- Joins a swivel castor to the end of a swinging steel arm under a cart.
- Datum: the castor's swivel axis, with "ahead" toward the arm's pivot.
- Below: the castor's top plate, 110 mm across and 90 mm along, with four M8 screws at 45 mm across and 35 mm along from the axis.
- The arm is an upright plate 20 mm thick, its middle plane 23 mm outboard of the axis. Up to 45 mm ahead of the axis it is deep enough to pass the pad's level, but the last 13 mm of that are bevelled from below at 45 degrees, as a weld groove. From there back to 35 mm behind the axis, it runs on the pad's upper face, 19 mm high at first and 4 mm at its end.
- Load: 4 kN upward at the castor wheels, which trail 40 mm and may point any way, so the force reaches 63 mm from the arm's plane.
- Needed: 400 a year, half left-hand and half right-hand.

With the castor swung inboard, 4 kN at 63 mm twists the joint with about 250 N m, and the direction changes at every turn. A plate butted against the arm's end would put all of that on one short weld.

I therefore extend the pad 40 mm forward as a fork, 64 mm wide, that straddles the arm. Its slot is 20.6 mm wide, so the 20 mm plate slides in, and both prongs can be welded along their length. Behind the slot the arm lies on the pad as a rib.

The pad is laser-cut from 15 mm S235. Across its 90 mm length, 250 N m gives 250,000 / 3375 = 74 MPa. The four M8 threads are tapped after welding. The weld at the slot's end is ground flush below, because the castor's plate begins right there.

The pad is flat and the same from both faces, so turning it over gives the other hand.

The model, in CadQuery:

```python
"""Castor pad. The left one; the right one is turned over. The origin is on the castor's swivel axis, at half the pad's thickness; x points outboard and y to the rear, so ahead is -y.
The fork straddles the arm, which is called rocker here. MIG: the groove that the arm's bevel leaves at the slot's end is filled from below, then fillets of 7 run all round, smaller where the arm's tail is less than 7 high."""

import cadquery as cq

CASTOR_X = 288
CASTOR_BOLTS = (45, 35)
CASTOR_PLATE = (110, 90, 8)
ROCKER_X = 301
ROCKER_T = 20
CASTOR_PAD_T = 15
CASTOR_PAD_FORK = (64, 40)
CASTOR_PAD_PLAY = 0.6
ROCKER_MID = ROCKER_X + ROCKER_T / 2

(width, reach), middle, front = CASTOR_PAD_FORK, ROCKER_MID - CASTOR_X, -CASTOR_PLATE[1] / 2

fork = (
    cq.Workplane("XY")
    .box(width, 2 * reach, CASTOR_PAD_T)
    .edges("|Z")
    .fillet(6)
    .translate((middle, front, 0))
)
slot = (
    cq.Workplane("XY")
    .box(ROCKER_T + CASTOR_PAD_PLAY, reach, CASTOR_PAD_T)
    .translate((middle, front - reach / 2, 0))
)

result = (
    cq.Workplane("XY")
    .box(*CASTOR_PLATE[:2], CASTOR_PAD_T)
    .edges("|Z")
    .fillet(6)
    .union(fork)
    .cut(slot)
    .edges("|Z")
    .edges(cq.selectors.NearestToPointSelector((middle - width / 2, front, 0)))
    .fillet(6)
    .faces(">Z")
    .workplane(origin=(0, 0, 0))
    .rarray(2 * CASTOR_BOLTS[0], 2 * CASTOR_BOLTS[1], 2, 2)
    .hole(8)
)
```
